- Closes the top of a toy robot's base and carries its folding body. 100,000 a year.
- Datum: floor under the rear axle; x rearward, y right, z up, in mm.
- Chassis: rim at z 37; fixing points from below at (-66, ±44.2), (20, ±40) and (83, ±18). The first four have sockets for the cover's bosses, 5.9 across and 1 deep.
- Thighs: turn on 3 mm pins at x -112, z 68, inboard of y ±38.
- Back deck: turns on 3 mm pins at x -48, z 100; its lugs fill y ±33 to ±38.
- Two lift levers, up to 3.8 thick, at y 18.8 and 27.1, swing through the top between x -77 and -25. No finger may follow them. Their link pin, at x -70, z 78, is pressed in from the side after closing.
- Lift gearbox beneath: up to z 78.
- Tail: 16 wide neck through the rear, up to z 62, with a flange inside.
- A lamp plug, 4.5 × 5.8, passes at (-98.5, 18.5).
- Trim on each side: 3.4 pegs at x -2 and 50, z 61.
- If a child forces the folded body, the right deck hinge takes about 320 N, nearly level.

The cover has to be a thin skin and a hinge frame at once, so it is one ABS moulding with 1.6 mm walls, drawn upward. Side cores form the windows and the pin holes.

Each deck pin is held on both sides of its lug, by an outer bracket about 4 mm thick and an inner one of about 3 mm. The inner one takes some 170 N. With 14 mm of height below the pin this bends it to about 13 MPa, which ABS bears. A single bracket would leave the pin cantilevered.

The levers work under a hood with two 4.6 mm slots: wide enough for them, too narrow for a finger. A 3.4 mm hole through the hood lets a punch and anvil press the link pin.

Two ribs inside wedge the tail's flange against the rear wall, so the tail needs no screws here. Six bosses take 2.6 mm tapping screws from below. The lamp opening is 6.5 × 8 mm, so the lamps can come as a finished harness.

The model, in FreeCAD:

```python
"""Base cover."""

import math
import FreeCAD as App
import Part
from FreeCAD import Vector


def both(points):
    """Points (x, y, ...) and their images across the centre plane, in order round an outline."""
    return [*points, *((p[0], -p[1], *p[2:]) for p in reversed(points) if p[1])]


PLAN = App.Placement()
SIDE = App.Placement(Vector(), App.Rotation(Vector(1, 0, 0), 90))  # x along x, y up, z toward -y
DOWN = Vector(0, 0, -1)
WALL = 1.6
SEAM_W, SEAM_DEPTH = 0.8, 0.4  # the panel lines that are moulded into the skins
DRAFT, RIB_DRAFT = 1, 0.6  # upright walls lean by this
PILOT = 2
BOSS = 5.6
PILOT_DEPTH = 7.5
PIN = 3
PIN_TIGHT = 2.97
KNEE = (-112, 68)
DECK_PIVOT = (-48, 100)
LEVER_PIN = (DECK_PIVOT[0] - 22, DECK_PIVOT[1] - 22)  # where the link takes the deck
SEAM = 37
SKIRT_TOP = 47
BASE_FRONT, BASE_REAR, CHEEK_IN, CHEEK_OUT = -110, 92, 38.5, 46
BASE_FLANK = [(-64, 53), (-60, 55.5), (-30, 55.5), (-27, 52), (26, 51), (56, 34), (BASE_REAR, 29)]
CHEEK = [(-131, SEAM), (-130.5, 73.5, 23), (-92, 73.5, 14), (-78, SEAM)]
WINDOW = [(-115, 41.5, 1), (-81, 41.5, 1), (-85, 65, 2), (-90, 65, 2)]
SILL = [(-120, 53, SEAM), (-119, 52, 43), (-91, 47.5, 68), (-76, 53, SEAM), (-78, 47.5, 68), (-58, 52.5, SEAM), (-44, 46, SEAM), (-52, 43, 68)]
STEP = [(-59, 45, SEAM), (-57, 42.5, 86), (-36, 42.5, 86), (-24, 41, SEAM), (-34, 45, SEAM), (-27, 30, 84)]
FLANK_AT, FLANK_TAPER, FLANK_LEAN = (30, 33, 61), 0.11, 0.04  # the flat side that carries a gold cylinder
SPINE_FLANK = [(-40, SEAM), (-40, 75), (91, SEAM), (90.3, 72)]
SPINE_TOP = [(-40, 27, 84), (20, 20, 82), (90, 15, 78)]
BRACKET = [(-57, 84), (-56.4, 112, 3), (-41, 112, 5), (-36.5, 84)]
BRACKET_IN, BRACKET_OUT = 38, 42.2
INNER_BRACKET, INNER_BRACKET_IN, DECK_LUG_IN = [(-56.5, 84.5), (-53, 104.6, 4.5), (-43.6, 104.6, 4), (-43.4, 96), (-37, 84.5)], 29.7, 33  # each deck pin is held on both sides of its lug
LEVER_HOOD, LEVER_SLOT = (-80, 14.5, 31.3), (-77, -25, 4.6)  # the lift's lever and link work under a hood, whose two slots take no finger (EN 71-1)
COVER_WELLS, COVER_REAR_SCREWS = both([(-66, 44.2), (20, 40)]), both([(83, 18)])
SPINE_SEAMS = (-8, 20, 48, 72)
CYLINDER_PEGS, CYLINDER_PEG = (-32, 20), 3.4
TAIL_NECK, TAIL_NECK_TOP = 8, 62
TAIL_RIB, TAIL_RIB_LOW = (84.5, 86.7, 7, 18), 42  # two ribs of the cover wedge the tail's flange against the rear wall
LINK_Y, LINK_T, LINK_EYE, LEVER_T = 21.4, 3, 4.6, 3.2
LEVER_WEBS = [LINK_Y + LINK_T / 2 + way * (LINK_EYE + LEVER_T + 0.5) / 2 for way in (-1, 1)]
LAMP_CABLE_HOLE, LAMP_PLUG_WAY = (-98.5, 18.5), (6.5, 8)  # the lamp lead's JST PH plug, 4.5 by 5.8, passes it


def contour(corners, inset=0.0):
    """A closed outline through corners (u, v) or (u, v, radius), drawn inset further in."""
    points = [Vector(c[0], c[1], 0) for c in corners]
    sense = math.copysign(1, sum(a.cross(b).z for a, b in zip(points, points[1:] + points[:1])))
    bends = []
    for k, corner in enumerate(corners):
        before = (points[k] - points[k - 1]).normalize()
        after = (points[(k + 1) % len(points)] - points[k]).normalize()
        inward = Vector(-before.y - after.y, before.x + after.x, 0) * (sense / (1 + before.dot(after)))
        tip, turn = points[k] + inward * inset, math.atan2(before.cross(after).z, before.dot(after))
        if len(corner) == 2:
            bends.append([tip])
            continue
        radius = max(corner[2] - math.copysign(1, turn) * sense * inset, 0.2)
        reach, bulge = radius * math.tan(abs(turn) / 2), radius * (1 / math.cos(turn / 2) - 1)
        bends.append([tip - before * reach, tip + (after - before).normalize() * bulge, tip + after * reach])
    edges = []
    for bend, following in zip(bends, bends[1:] + bends[:1]):
        if len(bend) == 3:
            edges.append(Part.Arc(*bend).toShape())
        edges.append(Part.LineSegment(bend[-1], following[0]).toShape())
    return Part.Wire(edges)


def lofted(view, sections, inset=0.0):
    """A solid through sections (height, corners) or (height, corners, inset)."""
    wires = []
    for s in sections:
        wire = contour(s[1], inset + sum(s[2:]))
        wire.Placement = view * App.Placement(Vector(0, 0, s[0]), App.Rotation())
        wires.append(wire)
    return Part.makeLoft(wires, True, True)


def taper(length, draft=DRAFT):
    return abs(length) * math.tan(math.radians(draft))


def prism(view, corners, start, end, draft=DRAFT, inset=0.0):
    """An outline extruded from start to end, narrowing by its draft."""
    return lofted(view, [(start, corners), (end, corners, taper(end - start, draft))], inset)


def peg(view, at, d, start, end, draft=RIB_DRAFT):
    """A round post or hole, d across at start."""
    base = view.multVec(Vector(*at, start))
    way = view.Rotation.multVec(Vector(0, 0, math.copysign(1, end - start)))
    if draft:
        return Part.makeCone(d / 2, d / 2 - taper(end - start, draft), abs(end - start), base, way)
    return Part.makeCylinder(d / 2, abs(end - start), base, way)


def bore(view, at, d, start, end):
    return peg(view, at, d, start, end, 0)


def post(view, at, d, root, top):
    """A boss that is d across at its top and grows toward its root."""
    return peg(view, at, d + 2 * taper(top - root, RIB_DRAFT), root, top)


def pilot(view, at, d, mouth, bottom):
    """A blind hole with a lead-in."""
    step = math.copysign(0.3, bottom - mouth)
    return peg(view, at, d + 0.6, mouth, mouth + step, 45).fuse(peg(view, at, d, mouth + step, bottom))


def triples(items):
    return [(a, b, c) for i, a in enumerate(items) for j, b in enumerate(items[i + 1:], i + 1) for c in items[j + 1:]]


def faceted(corners, wall=0.0, open_to=(), reach=1.0):
    """The convex body with flat facets between corners (x, y, z). With wall: the room inside it, which runs out by reach through the facets that look along open_to."""
    corners = [Vector(*c) for c in corners]
    facets, points, faces = [], [], []
    for a, b, c in triples(corners):
        normal = (b - a).cross(c - a)
        size = normal.Length
        if size > 1e-6:
            for n in (normal * (1 / size), normal * (-1 / size)):
                if all(n.dot(p - a) < 1e-7 for p in corners) and all(n.dot(m) < 1 - 1e-12 for m, _ in facets):
                    is_open = any(n.dot(way) > 0.99 * way.Length for way in open_to)
                    facets.append((n, n.dot(a) + (reach if is_open else -wall)))
    for (n, d), (m, e), (k, f) in triples(facets):
        volume = n.dot(m.cross(k))
        if abs(volume) > 1e-9:
            p = (m.cross(k) * d + k.cross(n) * e + n.cross(m) * f) * (1 / volume)
            if all(q.dot(p) < g + 1e-8 for q, g in facets) and all((p - q).Length > 1e-6 for q in points):
                points.append(p)
    for n, d in facets:
        rim = [p for p in points if abs(n.dot(p) - d) < 1e-7]
        if len(rim) > 2:
            mid = sum(rim, Vector()) * (1 / len(rim))
            first = rim[0] - mid
            rim = sorted(rim, key=lambda p: math.atan2(n.dot(first.cross(p - mid)), first.dot(p - mid)))
            faces.append(Part.Face(Part.makePolygon([*rim, rim[0]])))
    return Part.Solid(Part.Shell(faces))


def rect(u0, u1, v0, v1, *radius):
    return [(u0, v0, *radius), (u1, v0, *radius), (u1, v1, *radius), (u0, v1, *radius)]


def pair(*solids):
    return [*solids, *(s.mirror(Vector(0, 0, 0), Vector(0, 1, 0)) for s in solids)]


def union(solids):
    return solids[0].multiFuse(solids[1:]).removeSplitter()


def seams(view, outlines, start, end, floor):
    """Grooves and sunk panels: what lies within the outlines, outside the body floor."""
    return [prism(view, outline, start, end, 0).cut(floor) for outline in outlines]


def flank(x, z):
    return x, FLANK_AT[1] - FLANK_TAPER * (x - FLANK_AT[0]) - FLANK_LEAN * (z - FLANK_AT[2]), z


def flank_plane(side):
    """The cover's flat side, with z outward; side is -1 on the left."""
    x_dir, z_dir = Vector(1, -side * FLANK_TAPER, 0), Vector(FLANK_TAPER, side, FLANK_LEAN)
    return App.Placement(Vector(FLANK_AT[0], side * FLANK_AT[1], FLANK_AT[2]), App.Rotation(x_dir, z_dir.cross(x_dir), z_dir, "ZXY"))


def spine(inset):
    return faceted(both([*(flank(*p) for p in SPINE_FLANK), *SPINE_TOP]), inset, [DOWN] * bool(inset))


def cover_skin(inset):
    rim = SEAM - bool(inset)
    skirt = both([(-72, 50), *BASE_FLANK])
    cheek = [(x, z - 5 * bool(inset) * (z == SEAM), *r) for x, z, *r in CHEEK]
    sill = faceted(both(SILL), inset, [DOWN] * bool(inset))
    sill = sill.cut(prism(PLAN, rect(-130, BASE_FRONT + 1, -CHEEK_IN - 1.5, CHEEK_IN + 1.5), 80, 30, inset=-inset))
    sill = sill.cut(prism(PLAN, rect(-130, -92, -CHEEK_IN - 1, CHEEK_IN + 1), 80, 57 - inset, inset=-inset))
    if inset:
        sill = sill.cut(pair(prism(PLAN, rect(-125, -79, CHEEK_OUT - inset - 0.5, 60), 80, WINDOW[0][1] - inset)))
    return union([
        lofted(PLAN, [(rim, skirt), (SKIRT_TOP - 2 - inset / 2, skirt, 0.3), (SKIRT_TOP - inset, skirt, 2.3 - inset * 0.4)], inset),
        sill,
        faceted(both(STEP), inset, [DOWN] * bool(inset)),
        prism(PLAN, rect(LEVER_HOOD[0], -50, *LEVER_HOOD[1:]), 60, STEP[1][2] - inset, RIB_DRAFT, inset - 0.25),
        spine(inset),
        *pair(prism(SIDE, cheek, -60, 0, 0, inset).common(prism(PLAN, rect(-140, -70, CHEEK_IN, CHEEK_OUT), rim, 80, inset=inset))),
    ])


def windows():
    """Each lies in a shallow frame."""
    frame = prism(SIDE, WINDOW, 75, CHEEK_OUT + 0.4, inset=-2.2).cut(faceted(both(SILL), SEAM_DEPTH))
    return pair(prism(SIDE, WINDOW, 75, CHEEK_OUT + 0.2, inset=-0.4).fuse(frame))


def cover_holes(reach=50):
    """For the knee and deck pins and the side cylinders' pegs, and through the hood for the punch and anvil that press the link's pin."""
    spots = [flank_plane(-1).multVec(Vector(x, 0, -WALL / 2)) for x in CYLINDER_PEGS]
    pegs = [bore(SIDE, (at.x, at.z), CYLINDER_PEG + 0.4, -at.y - WALL, reach) for at in spots]
    return [*pair(bore(SIDE, KNEE, PIN_TIGHT, 37, reach), bore(SIDE, DECK_PIVOT, PIN_TIGHT, INNER_BRACKET_IN - 0.5, reach), *pegs), bore(SIDE, LEVER_PIN, PIN + 0.4, 1 - LEVER_HOOD[1], -reach)]


bosses = [(at, SEAM - 1) for at in COVER_WELLS] + [(at, SEAM) for at in COVER_REAR_SCREWS]
cover = cover_skin(0)
# Panel seams over the spine
cover = cover.cut(seams(PLAN, [rect(x, x + SEAM_W, -40, 40) for x in SPINE_SEAMS], 76.5, 90, spine(SEAM_DEPTH)))
# Brackets for the deck, and the ridges on the spine
cover = union([cover, *pair(
    prism(SIDE, BRACKET, -60, 0, 0).common(prism(PLAN, rect(-70, -30, BRACKET_IN, BRACKET_OUT), 84, 113, RIB_DRAFT)),
    prism(SIDE, INNER_BRACKET, -60, 0, 0).common(prism(PLAN, rect(-70, -30, INNER_BRACKET_IN, DECK_LUG_IN), 84, 113, RIB_DRAFT)),
    faceted([(-22, 25, 78), (-22, 33, 76), (16, 21, 78), (16, 29, 75), (-20, 27, 85), (-20, 31, 83), (10, 24, 83), (10, 27.5, 81)]))])
ribs = pair(prism(PLAN, rect(-58, -30, LEVER_HOOD[2] - 1.3, LEVER_HOOD[2] + 0.5), 86, 74, RIB_DRAFT))
lead_in = [(80, TAIL_RIB_LOW), (TAIL_RIB[1] - 0.9, TAIL_RIB_LOW), (90, TAIL_RIB_LOW + 15), (90, 90), (80, 90)]
ribs += pair(prism(PLAN, rect(*TAIL_RIB), 80, TAIL_RIB_LOW, RIB_DRAFT).common(prism(SIDE, lead_in, -30, 30, 0)))
# Stock below the seam, from which the hollow leaves the feet of the well bosses
cover = union([cover, *[bore(PLAN, at, BOSS + 1, SEAM + 1, SEAM - 1) for at in COVER_WELLS]])
cover = cover.cut(cover_skin(WALL).cut([*ribs, *[post(PLAN, at, BOSS, 90, foot) for at, foot in bosses]]))
cover = cover.cut([pilot(PLAN, at, PILOT, foot, foot + PILOT_DEPTH) for at, foot in bosses])
cover = cover.cut(windows())
# The lever's slots, the tail's notch, the lamp cable's way, and the holes for pins and pegs
cover = cover.cut([
    *[prism(PLAN, rect(*LEVER_SLOT[:2], y - LEVER_SLOT[2] / 2, y + LEVER_SLOT[2] / 2), 87, 78, RIB_DRAFT) for y in LEVER_WEBS],
    prism(PLAN, rect(87, 95, -TAIL_NECK - 0.6, TAIL_NECK + 0.6), SEAM - 1, TAIL_NECK_TOP + 0.2),
    prism(PLAN, rect(*[way * size / 2 for size in LAMP_PLUG_WAY for way in (-1, 1)], 1), 53, 60).translated(Vector(*LAMP_CABLE_HOLE, 0)),
    *cover_holes()])

result = cover.removeSplitter()
Part.show(result)
```
